This knuckle tops a subsea arm's upper link and houses the elbow's drive. Positions are from the elbow axis and the arm's middle plane.

- Upper-arm tube: 82 mm outside, square to the elbow axis and 41 mm off it, to the left as seen from the side where the drive enters, its end 58 mm below. Its socket is 20 mm deep: pilot 75.6, M75 × 1, seal bore 73 mm. Two M4 set screws, 3.6 mm from its end and 160° apart, each 80° round from the side where the drive enters, lock it.
- Drive: 76 mm across, entering along the elbow axis from a face 21 mm off the middle plane. It seats on a shoulder 46.7 mm in, with three 6 mm keys, 6.3 mm long, behind it at 34.9 mm radius: seen from the open face, one straight down and the others 125° and 240° clockwise from it. Electronics reach 55.6 mm. A ring, M78 × 0.75, holds it and seals in a 78.4 mm bore at the mouth.
- The next link sweeps 180° round the drum at 42 mm radius. Its own drum, 82 mm across and 17 mm wide, turns on the elbow axis 3 mm off the drive's face, and the neck must clear it.
- Wires pass from tube to drive; an M4 earth screw is needed outside.
- 45 bar outside, proof 68; seat thrust 33 kN at proof; torque 120 N m.
- Yearly need: 100.

The drum has one open side for the drive. Closing the other in solid metal saves a cover and a seal, so the piece is milled from a 7075-T6 billet and hard anodised.

The closed end is 5.5 mm thick over a radius of 36.6 mm. As a clamped plate at 68 bar it sees 0.75 × 6.8 × (36.6 / 5.5)² = 226 MPa, well under yield even in so thick a billet. The bore is 56.5 mm deep, which leaves 0.9 mm over the electronics. Round the 76 mm bore the drum is 82 mm across: a 3 mm wall, and 1 mm clear of the sweeping link.

The neck ends in a threaded spigot with its O-ring on the smallest diameter, at the tip. Its 67 mm bore lets an end mill hollow the neck in steps, and a disc cutter widen them behind the bore, out to a 3 mm wall. A 21 × 12.6 mm window joins neck and drum for the wires. The earth screw's thread is blind, in the web beside the drum; thread and seat are masked from the anodising, which would insulate the screw.

CAD program (CadQuery, mm):

```python
"""Head. The tables and functions also serve the arm's other links, which some comments name."""

import math
import cadquery as cq

HEAD_L = 58
THIN, END_WALL, END_FILLET = 17, 5.5, 3  # width of a thin drum; the closed end of a wide one
WIDE_HEEL = 0.95  # where a neck's slant meets its back, in radii below the drum's axis
CREST = 0.58  # radius of the neck's crest beside the other drum, in radii
SCOOP_WALL = 3
EDGE_R, BLEND_R, DRUM_GAP, WALL = 4.5, 6.5, 1, 3
STUD_OUT, STUD_DOWN, STUD_TAP, STUD_DRILL = 5, 4, 7.2, 8.5  # bonding screw on the web of a wide drum


class Size:
    """One diameter of housing."""

    def __init__(self, r):
        self.r = r

    mouth_r = property(lambda s: s.r - 1.8)
    thread_r = property(lambda s: s.r - 2)
    bore_r = property(lambda s: s.r - 3)
    spigot_r = property(lambda s: s.r - 3.2)
    spigot_thread_r = property(lambda s: s.r - 3.5)
    spigot_land_r = property(lambda s: s.r - 4.5)
    spigot_bore_r = property(lambda s: s.r - 7.4)
    wide_face = property(lambda s: THIN + SEAM - s.r)  # y of a wide drum's mouth
    depth = property(lambda s: s.r - s.wide_face - END_WALL)  # of the bore in a wide drum


class Drive:
    """A motor and a gear in a housing. z runs from the housing's mouth into the housing."""

    def __init__(self, size, seat_r, seat_z):
        self.size = size
        self.seat_r = seat_r  # the bore round the motor cup's flange
        self.seat_z = seat_z  # the back of that flange, which stands on a full shoulder of the housing

    room_r = property(lambda k: k.seat_r - SHOULDER_W)


SMALL = Size(41)
HEAD_DRIVE = Drive(SMALL, 38, 46.7)  # bends the elbow: the drive in this part
SEAM = 3
THREAD_START = 3.5
THREAD_END = 8.5
RELIEF_END = 9.7
LAND_END = 3.2
GROOVE_W = 2
GROOVE_DEPTH = 1.15
FIT = 0.02
LEAD_IN = 0.4
DOWEL_SLIP = 4.05
SHOULDER_W, KEY_D, KEY_L, KEY_INSET = 1.4, 6, 6.8, 3.1  # round keys stand in half holes behind a housing's shoulder
CUTTER_R, DISC_R, SHANK_ROOM, SHANK_STEP, BAR_ROOM = 8.5, 12.6, 0.2, 0.1, 1.2
POST_ANGLES = (30, 155, 270)
SPIGOT_L, SPIGOT_PILOT, SPIGOT_THREAD, SPIGOT_GROOVE = 20, 6.5, (8, 13.5), 16.2  # ends of the upper-arm tube
LOCK_Z = 3.6
LOCK_DEPTH = 2
LOCK_ANGLES = (190, 350)
TAP_DRILL = {4: 3.3}


def polar(r, angle):
    return r * math.cos(math.radians(angle)), r * math.sin(math.radians(angle))


def turned(corners):
    """A section of (radius, z) corners, revolved about z."""
    return cq.Workplane("XZ").polyline(corners).close().revolve(360, (0, 0, 0), (0, 1, 0))


def groove(r, z, width=GROOVE_W, depth=GROOVE_DEPTH):
    """The corners of a groove in an outside diameter, with z rising."""
    return [(r, z), (r - depth, z), (r - depth, z + width), (r, z + width)]


def mouth_section(s):
    """Seal land, fine thread and relief for a seam ring or a lock ring, up to the bore."""
    return [(s.mouth_r + LEAD_IN, 0), (s.mouth_r, LEAD_IN), (s.mouth_r, LAND_END), (s.thread_r, THREAD_START), (s.thread_r, THREAD_END),
            (s.thread_r + 0.2, THREAD_END), (s.thread_r + 0.2, RELIEF_END), (s.bore_r + 0.3, RELIEF_END), (s.bore_r, RELIEF_END + 0.3)]


def cartridge_bore(k):
    """One bore takes the output bearing, the gear and the motor cup."""
    return [*mouth_section(k.size), (k.seat_r, k.seat_z)]


def key_points(r, angles):
    return [polar(r - KEY_INSET, a) for a in angles]


def keyed_room(bore, angles):
    """A bore down to its shoulder."""
    r, z = bore[-1]
    keys = cq.Workplane("XY", origin=(0, 0, z)).pushPoints(key_points(r, angles)).circle((KEY_D + FIT) / 2).extrude(KEY_L + 0.5)
    return turned([(0, 0), *bore, (0, z)]).union(keys)


def pocket_outline(radius, x_min, x_max, cutter=CUTTER_R):
    """A round pocket between two flats, as a cutter of that radius sweeps it."""
    path = (
        cq.Sketch()
        .circle(radius - cutter)
        .push([((x_min + x_max) / 2, 0)])
        .rect(x_max - x_min - 2 * cutter, 2 * radius, mode="i")
        .reset()
        .wires()
        .val()
    )
    return cq.Sketch().face(path.offset2D(cutter)[0])


def cartridge_room(k, depth):
    """A closed end meets its wall in a fillet."""
    return (
        cq.Workplane("XY")
        .circle(k.room_r)
        .extrude(depth)
        .faces(">Z")
        .edges()
        .fillet(END_FILLET)
        .union(keyed_room(cartridge_bore(k), POST_ANGLES))
    )


def slant(heel):
    """Outward and downward directions of the plane that runs from the drum to the neck's back."""
    slope = math.atan2(heel, 2) + math.asin(1 / math.hypot(2, heel))
    return cq.Vector(-math.sin(slope), math.cos(slope)), cq.Vector(-math.cos(slope), -math.sin(slope))


def crest_of(s, heel):
    """Centre and radius of the arc between the slant and the scoop that clears the other drum."""
    out, down = slant(heel)
    hump = CREST * s.r
    return out * (s.r - hump) + down * math.sqrt((s.r + DRUM_GAP + hump) ** 2 - (s.r - hump) ** 2), hump


def knuckle(s, length, face, heel):
    r, clear = s.r, s.r + DRUM_GAP
    crest, hump = crest_of(s, heel)
    out, down = slant(heel)
    on_slant, on_scoop, far = crest + out * hump, crest.normalized() * clear, out * r + down * (2.2 * r)
    on_drum = out * r
    open_side = cq.Workplane("XZ", origin=(0, face, 0)).rect(8 * r, 8 * r).extrude(2 * r)

    # the side of the neck that wraps round the other link's drum
    cheek_side = (
        cq.Workplane("XZ")
        .moveTo(on_slant.x, on_slant.y)
        .lineTo(far.x, far.y)
        .lineTo(far.x, -length)
        .lineTo(clear, -length)
        .lineTo(clear, 0)
        .threePointArc((0, -clear), (on_scoop.x, on_scoop.y))
        .threePointArc((crest.x, crest.y + hump), (on_slant.x, on_slant.y))
        .close()
        .extrude(-(r + 1), both=True)
    )
    cheek = (
        cq.Workplane(cq.Plane((-r, 0, -length), (0, 1, 0), (0, 0, 1)))
        .cylinder(length + r, r, centered=(True, True, False))
        .intersect(cheek_side)
        .edges()
        .filter(lambda e: e.geomType() not in ("LINE", "CIRCLE"))
        .fillet(EDGE_R)
        .intersect(open_side)
    )

    # the slanted back and the web
    back_side = (
        cq.Workplane("XZ")
        .moveTo(on_drum.x, on_drum.y)
        .lineTo(far.x, far.y)
        .lineTo(far.x, -length)
        .lineTo(r, -length)
        .lineTo(r, 0)
        .threePointArc((0, r), (on_drum.x, on_drum.y))
        .close()
        .extrude(-(r + 1), both=True)
    )
    back = (
        cq.Workplane("XY", origin=(-r, 0, -length))
        .cylinder(length + r, r, centered=(True, True, False))
        .union(cq.Workplane("XY", origin=(-r, -r, -length)).box(r, 2 * r, length + r, centered=False))
        .intersect(back_side)
        .edges()
        .filter(lambda e: e.geomType() == "ELLIPSE" or (abs(e.Center().y) > r - 0.01 and e.Center().z > 1 and e.Center().x < -1))
        .fillet(EDGE_R)
        .cut(cq.Workplane("XY", origin=(-r, 0, -2 * length)).box(3 * r, 3 * r, 2 * length, centered=(False, True, False)))
        .cut(open_side)
    )

    # the drum, blended into the neck
    drum = cq.Workplane("XZ").cylinder(2 * r, r).edges("%CIRCLE").fillet(EDGE_R)
    crown = drum.intersect(cq.Workplane("XY", origin=(0, face, 0)).box(2 * r, 2 * r, 2 * r, centered=False))
    neck = cq.Workplane(cq.Plane((-r, 0, 0), (-1, 0, 0), (0, 0, 1))).cylinder(2 * length + 2 * r, r)
    whole = (
        drum.union(neck)
        .edges()
        .filter(lambda e: e.geomType() not in ("CIRCLE", "LINE"))
        .fillet(BLEND_R)
        .intersect(cq.Workplane("XY", origin=(-r, face, -length)).box(3 * r, 2 * r, length, centered=False))
        .union(crown.add(back))
    )
    return whole.union(cheek, tol=0.005)


def drum_mouth(s):
    return cq.Plane((0, s.wide_face, 0), (0.5, 0, -math.sqrt(0.75)), (0, 1, 0))


def neck_mouth(s, length):
    return -s.r, 0, -length


NECKS = {  # size, heel, radius of the way in, where the undercut behind it starts, and heights of the steps that hollow each neck
    "Head": (SMALL, WIDE_HEEL, SMALL.spigot_bore_r, -54.5, (-45, -43, -41, -38, -35, -31, -27, -24, -21))}
DRUMS = {"Head": (HEAD_DRIVE, (2.2, 26.4))}  # each wide drum's drive, and its window's middle


def neck_limits(name):
    """Height, back and front, from the neck's axis, of each step; they leave a wall under the slant, the crest and the scoop."""
    s, heel, _, _, levels = NECKS[name]
    out, _ = slant(heel)
    crest, hump = crest_of(s, heel)
    clear, limits = s.r + DRUM_GAP + SCOOP_WALL, []
    for z in levels:
        half = math.sqrt((hump - WALL) ** 2 - (z - crest.y) ** 2)
        front = crest.x + math.sqrt((hump - SCOOP_WALL) ** 2 - (z - crest.y) ** 2) if z > crest.normalized().y * clear else -math.sqrt(clear ** 2 - z * z)
        back = crest.x - half if z > crest.y + out.y * (hump - WALL) else (s.r - WALL - out.y * z) / out.x
        limits.append((z, round(back + s.r, 1), round(front + s.r, 1)))
    return limits


def neck_steps(name):
    """Height and outline of each step, as an end mill reaches it."""
    return [(z, pocket_outline(NECKS[name][2] - SHANK_ROOM - k * SHANK_STEP, back, front)) for k, (z, back, front) in enumerate(neck_limits(name))]


def neck_undercuts(name):
    """The same steps as a disc cutter widens them, out to the wall."""
    s, _, _, start, _ = NECKS[name]
    wide = [(z, back, front) for z, back, front in neck_limits(name) if z > start and front - back > 2 * DISC_R + 1]
    return [(z, pocket_outline(s.r - WALL - k * SHANK_STEP, back, front, DISC_R)) for k, (z, back, front) in enumerate(wide)]


def neck_hollow(name, start):
    """The stepped pocket in a neck, from z = start up."""
    hollow = cq.Workplane("XY")
    for low, steps in ((start, neck_steps(name)), (NECKS[name][3], neck_undercuts(name))):
        for z, outline in steps:
            if z > low:
                hollow = hollow.union(cq.Workplane("XY", origin=(-NECKS[name][0].r, 0, low)).placeSketch(outline).extrude(z - low))
                low = z
    return hollow


def bar_room(name, length, depth):
    """The hollow starts round, a little deeper than the boring bar goes."""
    s, _, radius, *_ = NECKS[name]
    return cq.Workplane("XY", origin=neck_mouth(s, length)).circle(radius - SHANK_ROOM / 2).extrude(depth + BAR_ROOM)


def windows(name, length):
    """The window, and a slot that lightens the web beside it."""
    s, (x, y) = NECKS[name][0], DRUMS[name][1]
    start, end = s.wide_face + STUD_DRILL + 4, y - 2
    mouth, height = neck_mouth(s, length), WINDOW_Z + length
    window = cq.Workplane("XY", origin=mouth).center(x, y).slot2D(*WINDOW).extrude(height)
    slot = cq.Workplane("XY", origin=mouth).center(WEB_SLOT_X, (start + end) / 2).slot2D(end - start + WINDOW[1], WINDOW[1], 90).extrude(height)
    return window, slot


WINDOW, WINDOW_Z, WEB_SLOT_X = (21, 12.6), -8, -7  # where the wires pass from a neck into its wide drum


def stud_point(s):
    return -s.r - STUD_OUT, s.wide_face, -STUD_DOWN


def wide_knuckle(name, length):
    s = NECKS[name][0]
    room = cartridge_room(DRUMS[name][0], s.depth).val().moved(cq.Location(drum_mouth(s)))
    part = knuckle(s, length, s.wide_face, WIDE_HEEL).cut(cq.Workplane(obj=room)).cut(neck_hollow(name, -length))
    for opening in windows(name, length):
        part = part.cut(opening)
    for d, depth in ((4, STUD_TAP), (TAP_DRILL[4], STUD_DRILL)):
        part = part.cut(cq.Workplane("XZ", origin=stud_point(s)).circle(d / 2).extrude(-depth))
    return part


def spigot_locks(s):
    return [cq.Plane((*polar(s.spigot_r, a), -LOCK_Z), (0, 0, 1), (*polar(1, a), 0)) for a in LOCK_ANGLES]


def spigot_section(s):
    """From its tip: seal land, thread and pilot. The land is the smallest, so its O-ring passes the tube's thread and holes untouched."""
    land, pilot, thread, (start, end) = s.spigot_land_r - FIT, s.spigot_r - FIT, s.spigot_thread_r, SPIGOT_THREAD
    root = thread - 0.7
    return [(s.spigot_bore_r, -SPIGOT_L), (land - 0.6, -SPIGOT_L), (land, -SPIGOT_L + 0.6), *groove(land, -SPIGOT_GROOVE - GROOVE_W),
            (land, -end), (thread - 0.6, -end), (thread, -end + 0.6), (thread, -start), (root, -start), (root, -SPIGOT_PILOT),
            (pilot - 0.25, -SPIGOT_PILOT), (pilot, -SPIGOT_PILOT + 0.25), (pilot, 0), (s.spigot_bore_r, 0)]


def spigot(s):
    """The end of a neck that screws into the upper-arm tube. The threads are timed: drawn tight, the bends lie parallel and two set screws drop in."""
    part = turned(spigot_section(s))
    for plane in spigot_locks(s):
        part = part.cut(cq.Workplane(plane).circle(DOWEL_SLIP / 2).extrude(-LOCK_DEPTH))
    return part


head = (
    wide_knuckle("Head", HEAD_L)
    .cut(bar_room("Head", HEAD_L, 0))
    .union(spigot(SMALL).translate(neck_mouth(SMALL, HEAD_L)))
)

result = head
```
